Behind the thin brass face of a wall lamp, something has to spread the pull of the two posts that carry its arms. Measured from the face's centre, the posts have M10 threads 18.9 mm above and below, with nuts on 18 mm lock washers. When someone leans on the lamp, the upper post pulls outward and the lower one pushes inward with 550 N each. The reactions, about 210 N, are at the brass cover's top rim, whose inner face is 55.8 mm up, and at a mounting flange near the bottom. A bar fills the space from 45.8 mm below centre downward, and a 12 mm cord grip rises 14 mm from its middle. The cover is 111.6 mm wide inside, with 1 mm bend radii. An M4 earth stud is also needed, clear of the nuts. The lamp is indoors, and 4,000 are made a year.

A flat plate does this job, so it is a laser blank of 2.5 mm S235, tumbled and zinc plated, with no bends to set. It is 100 mm wide, which clears the cover's bends. Its lower edge stands on the bar, and a 14 mm notch, 15 mm deep, clears the cord grip.

At the top, two ears 20 mm wide reach 54 mm up, close to the rim. They are the weakest section: 210 N × 25 mm is 5.3 N m, on 40 × 2.5² / 6 = 42 mm³, or 126 MPa against a yield of 235. The 60 mm notch between the ears and two 18 mm windows beside the centre save about 38 g.

The post holes are 10.2 mm, close on the M10 threads, and are drilled in a jig together with the 4 mm hole for a pressed-in earth stud. This keeps the posts at their spacing.

CAD program (CadQuery, mm):

```python
"""Backing plate."""

import cadquery as cq

PLATE = 114
PLATE_T = 1.2
STEEL_T, STEEL_W, STEEL_CORNER, POST_HOLE = 2.5, 100, 1.5, 10.2
BACKING_H, BACKING_TOP, BACKING_NOTCH, BACKING_WINDOW, BACKING_WINDOW_X = 108, 30, 60, 18, 30
EARTH_STUD, EARTH_AT = 4, (-22, -20)
KNUCKLE_H = 20
HUB_H = 17
SWIVEL_GAP = 0.4
BAR_H = 10
GRIP_L = 14
GRIP_NOTCH = 14
KNUCKLE_Z = HUB_H / 2 + SWIVEL_GAP
POST_Z = KNUCKLE_Z + KNUCKLE_H / 2
BAR_TOP = PLATE_T + BAR_H


def backing_plate_blank():
    """With y down from the centre of the cover's face. Its lower edge stands on the bar."""
    top, bottom = -BACKING_H / 2, PLATE / 2 - BAR_TOP
    grip = bottom - (GRIP_L + 1)
    return (
        cq.Workplane("XY")
        .polyline([
            (-STEEL_W / 2, top),
            (-BACKING_NOTCH / 2, top),
            (-BACKING_NOTCH / 2, -BACKING_TOP),
            (BACKING_NOTCH / 2, -BACKING_TOP),
            (BACKING_NOTCH / 2, top),
            (STEEL_W / 2, top),
            (STEEL_W / 2, bottom),
            (GRIP_NOTCH / 2, bottom),
            (GRIP_NOTCH / 2, grip),
            (-GRIP_NOTCH / 2, grip),
            (-GRIP_NOTCH / 2, bottom),
            (-STEEL_W / 2, bottom),
        ])
        .close()
        .extrude(STEEL_T)
        .edges("|Z")
        .fillet(STEEL_CORNER)
    )


result = (
    backing_plate_blank()
    .faces(">Z")
    .workplane(origin=(0, 0, 0))
    .pushPoints([(-BACKING_WINDOW_X, 0), (BACKING_WINDOW_X, 0)])
    .hole(BACKING_WINDOW)
    .pushPoints([(0, -POST_Z), (0, POST_Z)])
    .hole(POST_HOLE)
    .pushPoints([EARTH_AT])
    .hole(EARTH_STUD)
)
```
